Design the plate that carries the two wheel axles, gear motor and belt idler on one side of a mower; the same plate must fit left and right, 8,000 a year. The datum lies on the chassis wall midway between the axles, which stand at x = -85 and 85 mm; heights are outward. Each axle's inner bearing sits in a flanged bush of 34 mm diameter, its flange resting at height 11, and loads it with up to 210 N. The gear motor (22 mm pilot, four M3 on 28 mm, 4 N m) bolts on from behind at x = -85. At x = 85 a live 8 mm pin passes through. Sponge rings of 47 mm outside diameter seal round both openings in the wall. Four chassis bosses, 9.5 mm high and 8 mm across, stand at (±118, ±15) for 3.9 mm screws. A belt cover closes on the plate at height 8 against rain, and its own bearing seats must line up with these. The idler's M4 screw is at (1.3, 4.35), on a face at height 12.

The bearing seats must stay in place under load and line up with the cover's, so I choose aluminium. Die casting gives the ribs and bosses at this volume, and the faces that matter are then machined.

The web is 3 mm thick, inside a rim that ends in the cover's joint face. The two 34 mm seats, the joint face, the O-ring groove and the holes for two 4 mm dowels are cut in one set-up. That ties the cover to the bearings. The groove is 1.15 mm deep, so a 1.5 mm cord is squeezed by 0.35 mm.

Both ends have the 22.1 mm pilot bore. One centres the motor, and the other leaves 7 mm of air round the live pin. The motor's torque puts 4,000 / (4 x 14) = 71 N on each M3 screw. Cups 9.5 mm deep drop over the chassis bosses, and their 2.5 mm floors take the screws. A flat back lies on the sponge rings.

CAD program (CadQuery, mm):

```python
"""Side plate."""

import math
import cadquery as cq

AXLE_X = 85
DRAFT = 0.6
CLEAR_3 = 3.4


def four(x, y):
    return [(-x, -y), (-x, y), (x, -y), (x, y)]


CASE_R, RIM_R, WEB_T, JOINT_H = 25, 21, 3, 8  # the side plate's rim, outside and inside, and the face on which the cover seats
GROOVE_R, GROOVE_W, GROOVE_DEEP = 23, 2, 1.15  # for the O-ring
EAR_R = 4
EAR_OUT = 29.5
DOWEL_D = 4
DOWEL_SEAT = DOWEL_D - 0.02
CASE_SCREWS, CASE_DOWELS = four(70, EAR_OUT), [(-AXLE_X - EAR_OUT, 0), (AXLE_X + EAR_OUT, 0)]
MOUNTS, MOUNT_H, MOUNT_T, MOUNT_HOLE = four(118, 15), 9.5, 2.5, 5  # the plate's cups sit on bosses of the chassis
BUSH_D = 34
BUSH_BOSS_H = 11
IDLER_Y, IDLER_THROW = 4.35, 1.3  # here it takes up a belt of nominal length; its eccentric gives or takes 0.8 of belt
IDLER_BOSS_H, IDLER_TAP, IDLER_DRILL = 12, 7.8, 9.2
GEAR_PILOT_D = 22
GEAR_PCD = 28
PILOT_BORE = GEAR_PILOT_D + 0.1


def tan(degrees):
    return math.tan(math.radians(degrees))


def taper(radius, z0, z1, draft=DRAFT):
    """A round post or core pin that has this radius at z0 and widens toward z1."""
    return turned([(0, z0), (radius, z0), (radius + abs(z1 - z0) * tan(draft), z1), (0, z1)])


def ring_of(radius, count, start=0):
    return [(radius * math.cos(math.radians(start + 360 * k / count)), radius * math.sin(math.radians(start + 360 * k / count))) for k in range(count)]


def turned(outline):
    """The solid of revolution of an outline in radius and height."""
    return cq.Workplane("XZ").polyline(outline).close().revolve(360, (0, 0, 0), (0, 1, 0))


def fin(start, end, z0, z1, thick=1.5, draft=DRAFT):
    """A drafted rib between two points of the plan, with its tip at z1."""
    run = cq.Vector(*end) - cq.Vector(*start)
    root = thick / 2 + abs(z1 - z0) * tan(draft)
    middle = ((start[0] + end[0]) / 2, (start[1] + end[1]) / 2, z0)
    return (
        cq.Workplane(cq.Plane(origin=middle, xDir=run, normal=(0, 0, 1)))
        .rect(run.Length + 2 * root, 2 * root)
        .workplane(offset=z1 - z0)
        .rect(run.Length + thick, thick)
        .loft(ruled=True)
    )


def tapped_hole(d, pitch, thread, drilled):
    """A blind tapped hole that runs up from z = 0, with its drill's point."""
    core = (d - pitch) / 2
    return turned([(0, 0), (d / 2, 0), (d / 2, thread), (core, thread), (core, drilled), (0, drilled + core / tan(59))])


def stadium(radius, z0, z1, draft=0.0, length=2 * AXLE_X):
    """The outline of a drive side, with this radius at z0, widening toward z1."""
    wide = radius + abs(z1 - z0) * tan(draft)
    return (
        cq.Workplane("XY", origin=(0, 0, z0))
        .slot2D(length + 2 * radius, 2 * radius)
        .workplane(offset=z1 - z0)
        .slot2D(length + 2 * wide, 2 * wide)
        .loft(ruled=True)
    )


def case_ears(z0, z1):
    """The lugs for the cover's screws and dowels, which widen toward z1."""
    neck = EAR_OUT - CASE_R + 0.5
    ear = stadium(EAR_R, z0, z1, 2, neck).translate((-neck / 2, 0, 0))
    places = [(x, y, math.copysign(90, y)) for x, y in CASE_SCREWS] + [(x, y, 180 * (x < 0)) for x, y in CASE_DOWELS]
    return [ear.rotate((0, 0, 0), (0, 0, 1), angle).translate((x, y, 0)) for x, y, angle in places]


AXLE_SEATS = [(-AXLE_X, 0), (AXLE_X, 0)]
GEAR_SCREWS = ring_of(GEAR_PCD / 2, 4, 45)
IDLER_SCREW = (IDLER_THROW, IDLER_Y)


def mount_cups():
    """What the back half of the die forms in the side plate: room for the chassis's bosses, and the screws' holes."""
    cup = turned([(0, 0), (5, 0), (4.5, MOUNT_H), (MOUNT_HOLE / 2 + 0.15, MOUNT_H), (MOUNT_HOLE / 2, MOUNT_H + MOUNT_T), (0, MOUNT_H + MOUNT_T)])
    return [cup.translate((x, y, 0)) for x, y in MOUNTS]


def side_plate_body():
    """The side plate's body, with its drafts, bosses and ribs."""
    plate = stadium(CASE_R, JOINT_H, 0, 1.6)
    for ear in case_ears(JOINT_H, 0):
        plate = plate.union(ear)
    for x, y in MOUNTS:
        root = (math.copysign(AXLE_X, x) + 0.6 * (x - math.copysign(AXLE_X, x)), 0.6 * y)
        plate = plate.union(taper(6.4, MOUNT_H + MOUNT_T, 0, 2).translate((x, y, 0)))
        plate = plate.union(fin(root, (x, y), 0, JOINT_H - 1, 5, 2))
    for cup in mount_cups():
        plate = plate.cut(cup)
    pan = stadium(RIM_R - 0.25, WEB_T, JOINT_H + 1, 3).edges("<Z").fillet(0.6)
    plate = plate.cut(pan)
    plate = plate.union(fin((18 - AXLE_X, 0), (AXLE_X - 18, 0), WEB_T - 1, JOINT_H - 1, 2, 2))
    plate = plate.union(taper(4.5, IDLER_BOSS_H, WEB_T - 1, 2).translate((*IDLER_SCREW, 0)))
    for x, y in AXLE_SEATS:
        plate = plate.union(taper(BUSH_D / 2 + 1.9, BUSH_BOSS_H, WEB_T, 1.7).translate((x, y, 0)))
    bores = cq.Workplane("XY", origin=(0, 0, WEB_T)).pushPoints(AXLE_SEATS).circle(BUSH_D / 2).extrude(BUSH_BOSS_H + 1 - WEB_T)
    pilots = cq.Workplane("XY").pushPoints(AXLE_SEATS).circle(PILOT_BORE / 2).extrude(WEB_T + 1)
    return plate.cut(bores).cut(pilots)


def make_side_plate():
    """Alike for both sides."""
    groove = (
        cq.Workplane("XY", origin=(0, 0, JOINT_H))
        .slot2D(2 * AXLE_X + 2 * GROOVE_R + GROOVE_W, 2 * GROOVE_R + GROOVE_W)
        .moveTo(0, 0)
        .slot2D(2 * AXLE_X + 2 * GROOVE_R - GROOVE_W, 2 * GROOVE_R - GROOVE_W)
        .extrude(-GROOVE_DEEP)
    )
    plate = side_plate_body().cut(groove)
    plate = plate.cut(cq.Workplane("XY").pushPoints(CASE_SCREWS).circle(2).extrude(JOINT_H))  # M4
    plate = plate.cut(cq.Workplane("XY").pushPoints(CASE_DOWELS).circle(DOWEL_SEAT / 2).extrude(JOINT_H))
    idler_hole = tapped_hole(4, 0.7, IDLER_TAP, IDLER_DRILL).rotate((0, 0, 0), (1, 0, 0), 180)
    plate = plate.cut(idler_hole.translate((*IDLER_SCREW, IDLER_BOSS_H)))
    lead_in = turned([(0, BUSH_BOSS_H - 0.4), (BUSH_D / 2, BUSH_BOSS_H - 0.4), (BUSH_D / 2 + 0.4, BUSH_BOSS_H), (0, BUSH_BOSS_H)])
    for x, y in AXLE_SEATS:
        plate = plate.cut(lead_in.translate((x, y, 0)))
    gear_holes = cq.Workplane("XY").pushPoints([(x - AXLE_X, y) for x, y in GEAR_SCREWS]).circle(CLEAR_3 / 2).extrude(WEB_T)
    return plate.cut(gear_holes)


result = make_side_plate()
```
